This cap closes a drone's lithium pack for good and forms the craft's tail. It continues a body section about 51 mm wide and 54 mm high, and may add 12 mm of length. Heights count from the body's lower edge, depths from the cap's front edge. The battery case ends in a flange 1.1 mm thick that enters the cap. Behind it a 1 mm circuit board, its back 2.75 mm deep, needs locating at two holes of 1.9 mm: 15 mm up on the centre line, and 43.9 mm up, 9.5 mm to one side. The board carries a switch under a 7 mm key at 28.5 mm, and four lamps 4 mm apart at 37 mm. At each side, 22.5 mm up, a release button 17 mm high and 4.4 mm deep slides inward by 1.3 mm against a 2.5 mm spring of up to 6 N, seated 15 mm from the centre. This button, or catch, starts 1.25 mm deep. Two legs, 2.7 to 8.5 mm above and below its middle, reach in to 16.6 mm from the centre. At the button's mid-height a lip 8.4 mm high stands 1.2 mm out of its back; the lip's outer face must stop 21.1 mm from the centre. Cells sit close in front. 30,000 a year.

With cells so close, I take a flame-retardant PC-ABS. It also welds to a case of the same material, and an ultrasonic weld shuts the pack for good without screws. The flange sits in a recess inside the rim and is welded to a ledge about 0.6 mm wide, which only the notches for the two buttons interrupt.

The cap is a shell of 1.3 mm, or 1.9 mm where the ledge thickens it, just under 10 mm deep, rounded at 6.5 mm so that it takes knocks on a curve. Everything inside points the same way, so one plain core forms it: two stepped pegs that locate the board and press on its back, and ribs that guide each button, seat its spring and stop it from falling out.

The notches for the buttons are open toward the front edge, so the buttons drop in before welding. The back has a 7.3 mm hole for the key and four 1.4 mm holes for the lamps.

CAD program (build123d, mm):

```python
"""Battery cap. x runs backward and z up: the cap's front edge lies at x = 159.15, the body's lower edge at z = 12.5."""

import functools
import math
from build123d import *

SIDES = (-1, 1)
WALL = 1.3  # the cap's shell
THIN = 1.1  # the case's flange
DRAFT = 0.6  # pegs and notches
GAP = 0.1  # between mouldings that meet
BOSS = 3.8
NOSE, RING_END, TAIL, CAP_END = 3, 7.5, 159, 169
BELLY, SEAM = 12.5, 54.5
SIDE_DRAFT = 0.9
BACK_ROWS = [(NOSE, 21.5, 21.1, 58.9, 59.1, 0.95), (RING_END, 22.6, 21.8, 60.9, 61.6, 0.75), (13, 23.5, 21.8, 63.4, 64.8, 0.55),
             (19, 24.2, 21.8, 65.2, 67.3, 0.42), (28, 24.9, 22, 65.7, 68.8, 0.4), (45, 25.8, 22.5, 66, 70.2, 0.4),
             (65, 26, 22.7, 66.3, 71.2, 0.4), (90, 26, 22.7, 66.5, 71.6, 0.4), (120, 26, 22.7, 65.7, 70.8, 0.42),
             (145, 25.9, 22.5, 64, 68.4, 0.45), (TAIL, 25.6, 22.2, 62.2, 66.2, 0.5)]
BELLY_ROWS = [(NOSE, 21.6, 50.6, 17.8, 47.3), (RING_END, 22.7, 50.4, 19, 45.9), (16, 23.9, 50, 21.2, 44.2), (26, 24.8, 48.3, 22, 41.9),
              (33, 25.2, 45, 22.2, 37.6), (40, 25.6, 40, 22.2, 29.5), (46, 25.8, 38.5, 22.2, 19.5), (53, 26, 37.5, 22.2, 13.4),
              (60, 26, 35, 22.2, BELLY), (80, 26, 21, 22.5, BELLY), (100, 26, 16.5, 23, BELLY), (145, 25.9, 16.5, 23, BELLY),
              (TAIL, 25.6, 16.5, 22.7, BELLY)]
CAP_SEAM_Z = 24.8
GROOVE = 0.2
WELD_LEDGE = 0.6
CAP_START, CAP_R = TAIL + 0.15, 6.5
FLANGE_END = CAP_START + THIN
CATCH_X = (160.4, 164.8)
CATCH_Z = 35
CATCH_H = 17
FINGER_Y = (21.1, 22.6)
CATCH_RIB_Z = 4.9
CATCH_SEAT = 15
CATCH_SPRING_D = 2.5
KEY_Z = 41
KEY_D = 7
GAUGE_Z = 49.5
GAUGE_PITCH = 4
PACK_BOARD_X = 160.9
PACK_BOARD = (18, 59.5, 13.7, 1)
PACK_PEGS = [(27.5, 0), (56.4, 9.5)]
ALONG_X = Plane.YZ  # sketch in y and z


def tan(degrees):
    return math.tan(math.radians(degrees))


def polar(r, degrees):
    return r * math.cos(math.radians(degrees)), r * math.sin(math.radians(degrees))


def rect(u0, u1, v0, v1, r=0):
    return [(u0, v0, r), (u1, v0, r), (u1, v1, r), (u0, v1, r)]


def outline(corners, z=0, inset=0):
    """A closed wire at height z through corners (u, v) or (u, v, radius), moved inward by inset."""
    points = [Vector(c[0], c[1], z) for c in corners]
    sense = math.copysign(1, sum(p.cross(q).Z for p, q in zip(points, points[1:] + points[:1])))
    turns = []
    for k, corner in enumerate(corners):
        back, on = (points[k - 1] - points[k]).normalized(), (points[(k + 1) % len(points)] - points[k]).normalized()
        half, middle = math.radians(back.get_angle(on)) / 2, (back + on).normalized()
        move = inset * math.copysign(1, on.cross(back).Z * sense)
        p = points[k] + middle * (move / math.sin(half))
        r = corner[2] - move if len(corner) > 2 and corner[2] else 0
        turns.append((p + back * (r / math.tan(half)), p + middle * (r / math.sin(half) - r), p + on * (r / math.tan(half))))
    edges = []
    for turn, after in zip(turns, turns[1:] + turns[:1]):
        if (turn[0] - turn[2]).length > 1e-6:
            edges.append(Edge.make_three_point_arc(*turn))
        if (turn[2] - after[0]).length > 1e-6:
            edges.append(Edge.make_line(turn[2], after[0]))
    return Wire(edges)


def slab(corners, start, end, draft=0, at=Plane.XY):
    """An outline extruded from start to end, narrowing by its draft."""
    return Solid.make_loft([at * outline(corners, start), at * outline(corners, end, abs(end - start) * tan(draft))], ruled=True)


def post(u, v, d, start, end, draft=0, at=Plane.XY):
    """A round boss or hole, d across at start, narrowing by its draft."""
    base = Plane(at.from_local_coords((u, v, start)), at.x_dir, at.z_dir * math.copysign(1, end - start))
    if draft:
        return Solid.make_cone(d / 2, d / 2 - abs(end - start) * tan(draft), abs(end - start), base)
    return Solid.make_cylinder(d / 2, abs(end - start), base)


def block(x0, x1, y0, y1, z0, z1):
    return Solid.make_box(abs(x1 - x0), abs(y1 - y0), abs(z1 - z0), Plane((min(x0, x1), min(y0, y1), min(z0, z1))))


def between(rows, x):
    """The row at x, on curves that pass through the given rows and never overshoot them."""
    rates = [[(v - u) / (b[0] - a[0]) for u, v in zip(a, b)] for a, b in zip(rows, rows[1:])]
    slopes = [rates[0], *([2 * p * q / (p + q) if p * q > 0 else 0 for p, q in zip(a, b)] for a, b in zip(rates, rates[1:])), rates[-1]]
    k = max(0, min(sum(row[0] <= x for row in rows) - 1, len(rows) - 2))
    h = rows[k + 1][0] - rows[k][0]
    t = (x - rows[k][0]) / h
    return [(1 + 2 * t) * (1 - t) ** 2 * a + t * (1 - t) ** 2 * h * p + t * t * (3 - 2 * t) * b + t * t * (t - 1) * h * q
            for a, b, p, q in zip(rows[k], rows[k + 1], slopes[k], slopes[k + 1])]


def steepness(rows, x, column):
    return math.hypot(1, between(rows, x + 0.5)[column] - between(rows, x - 0.5)[column])


def both_sides(x, runs):
    """Edges at x from runs of (y, z) control points on the +y side, and their mirror images."""
    ways = [[Vector(x, s * y, z) for y, z in run] for s in SIDES for run in runs]
    return [Edge.make_line(*way) if len(way) == 2 else Edge.make_bezier(*way) for way in ways]


def mix(p, q, share):
    return p[0] + (q[0] - p[0]) * share, p[1] + (q[1] - p[1]) * share


def back_edges(x, row, inset, foot):
    """The section over the seam: leaning sides that start at the height foot, round shoulders and a crown."""
    _, half, y, z, crown, rounding = between(BACK_ROWS, row)
    drop = inset * steepness(BACK_ROWS, row, 4)
    seam, shoulder, crown = (half - inset * 1.03, SEAM), (y - inset * 0.8, z - drop * 0.95), crown - drop
    side, top = mix(shoulder, seam, rounding * 0.9), mix(shoulder, (0.4 * y, crown), 0.2 + rounding * 0.25)
    handle = mix(shoulder, (0.4 * y, crown), 1)
    rise = (4 * crown - top[1]) / 3
    handle = (handle[0] * 0.8, rise)
    start = mix(seam, shoulder, (foot - SEAM) / (shoulder[1] - SEAM))
    arch = Edge.make_bezier(*[Vector(x, *p) for p in (top, handle, (-handle[0], rise), (-top[0], top[1]))])
    lead = mix(top, handle, -(top[0] - shoulder[0]) / (handle[0] - top[0]) * 0.7)
    return [*both_sides(x, [(start, side), (side, mix(side, shoulder, 0.7), lead, top)]), arch], start


def belly_edges(x, row, inset, head):
    """The section under the seam: drafted sides that start at the height head, a chamfer and a flat bottom."""
    _, half, z, flat, bottom = between(BELLY_ROWS, row)
    side = lambda height: (half - inset * 1.02 - (SEAM - height) * tan(SIDE_DRAFT), height)
    lift = inset * steepness(BELLY_ROWS, row, 4)
    knee, corner = side(z + lift * 0.45), (flat - inset * 0.75, bottom + lift)
    above, toe = side(knee[1] + 2), (corner[0] - 1, corner[1])
    upper, lower = mix(knee, corner, 0.4), mix(knee, corner, 0.75)
    runs = [(side(head), above), (above, knee, upper), (upper, lower), (lower, corner, toe)]
    return [*both_sides(x, runs), Edge.make_line((x, -toe[0], toe[1]), (x, *toe))], side(head)


def tail_section(x, inset, shrink=0):
    """The whole section of the tail, inset from its skin and shrunk further by scaling."""
    top, (y0, z0) = back_edges(0, TAIL, inset, SEAM + 0.5)
    bottom, (y1, z1) = belly_edges(0, TAIL, inset, SEAM - 0.5)
    half, crown = BACK_ROWS[-1][1] - inset, BACK_ROWS[-1][4]
    middle, ky, kz = (crown + BELLY) / 2, 1 - shrink / half, 1 - shrink / ((crown - BELLY) / 2 - inset)
    wire = Wire([*top, *bottom, *both_sides(0, [((y0, z0), (y1, z1))])])
    return wire.transform_geometry(Matrix([[1, 0, 0, x], [0, ky, 0, 0], [0, 0, kz, middle * (1 - kz)], [0, 0, 0, 1]]))


@functools.cache
def tail_cap(inset=0.0):
    """The battery's end cap as a solid: drafted, then rounded off."""
    end, r = CAP_END - inset, CAP_R - inset
    start = CAP_START - (1 if inset else 0)
    steps = [(start + (end - r - start) * k / 3, 0) for k in range(3)] + [(end - r + polar(r, a)[1], r - polar(r, a)[0]) for a in range(0, 81, 10)]
    return Solid.make_loft([tail_section(x, inset, shrink + (x - CAP_START) * tan(1.5)) for x, shrink in steps])


def catch_notches():
    return [slab(rect(s * 19, s * 30, CATCH_Z - CATCH_H / 2 - 0.15, CATCH_Z + CATCH_H / 2 + 0.15), CATCH_X[1] + GAP, CAP_START - 1, -DRAFT, ALONG_X)
            for s in SIDES]


def cap_seams():
    """A V-groove under each catch, which runs out in the cap's rounding."""
    tip = BELLY_ROWS[-1][1] - (SEAM - CAP_SEAM_Z) * tan(SIDE_DRAFT) - GROOVE - 0.05
    vee = lambda s, x, y: ALONG_X * outline([(s * y, CAP_SEAM_Z), (s * (y + 1), CAP_SEAM_Z - 1), (s * (y + 1), CAP_SEAM_Z + 1)], x)
    return [Solid.make_loft([vee(s, TAIL, tip), vee(s, CAP_END, tip - (CAP_END - TAIL) * tan(2.5))], ruled=True) for s in SIDES]


CAP_INSIDE = CAP_END - CAP_R + polar(CAP_R - WALL, 80)[1]
PACK_BOARD_TOP = PACK_BOARD_X + PACK_BOARD[3]
GAUGE_LAMPS = [((k - 1.5) * GAUGE_PITCH, GAUGE_Z) for k in range(4)]
BOARD_HOLE = 1.9

with BuildPart() as room:  # ribs and bosses
    add(tail_cap(WALL))
    behind = Solid.make_loft([tail_section(FLANGE_END, WALL + WELD_LEDGE), tail_section(CAP_END, WALL + WELD_LEDGE, 0.2)], ruled=True)
    add(block(TAIL - 2, CAP_END, -30, 30, 0, 80) - behind, mode=Mode.SUBTRACT)
    # the case's flange is welded onto the ledge of this seat, all round but for the catches' notches; its energy director, 0.3 high, is drawn melted
    add(Solid.make_loft([tail_section(TAIL, WALL - 0.12), tail_section(FLANGE_END, WALL + 0.03)], ruled=True))
    ribs = [post(-y, z, BOSS - 0.8, PACK_BOARD_TOP, CAP_END, -DRAFT, ALONG_X) for z, y in PACK_PEGS]
    ribs += [post(-y, z, BOARD_HOLE - 0.1, PACK_BOARD_TOP, PACK_BOARD_X, 3, ALONG_X) for z, y in PACK_PEGS]
    guide = CATCH_X[1] + GAP
    for s in SIDES:  # the spring's seat, and the stop for the catch's lip
        ribs += [slab(rect(s * (CATCH_SEAT - 0.95), s * CATCH_SEAT, CATCH_Z - 9.5, CATCH_Z + 9.5), FLANGE_END, CAP_END, -0.5, ALONG_X),
                 slab(rect(s * FINGER_Y[0], s * 30, CATCH_Z - CATCH_RIB_Z - 0.5, CATCH_Z + CATCH_RIB_Z + 0.5), guide, CAP_END, 0, ALONG_X)]
        for way in SIDES:  # beside the catch, behind its legs, and beside its spring
            for z, end, x in ((CATCH_H / 2 + 0.3, 30, FLANGE_END), (CATCH_RIB_Z, 30, guide), (CATCH_SPRING_D / 2 + 0.15, CATCH_SEAT + 3, FLANGE_END)):
                ribs.append(slab(rect(s * (CATCH_SEAT - 0.5), s * end, CATCH_Z + way * z, CATCH_Z + way * (z + 0.95)), x, CAP_END, -0.5, ALONG_X))
    add(ribs, mode=Mode.SUBTRACT)
with BuildPart() as cap:
    add(tail_cap())
    add(room.part, mode=Mode.SUBTRACT)
    add(catch_notches(), mode=Mode.SUBTRACT)
    add(cap_seams(), mode=Mode.SUBTRACT)
    with BuildSketch(ALONG_X.offset(CAP_INSIDE - 0.5)):  # power key and charge lamps
        with Locations((0, KEY_Z)):
            Circle(KEY_D / 2 + 0.15)
        with Locations(GAUGE_LAMPS):
            Circle(0.7)
    extrude(amount=3, mode=Mode.SUBTRACT)

result = cap.part
```
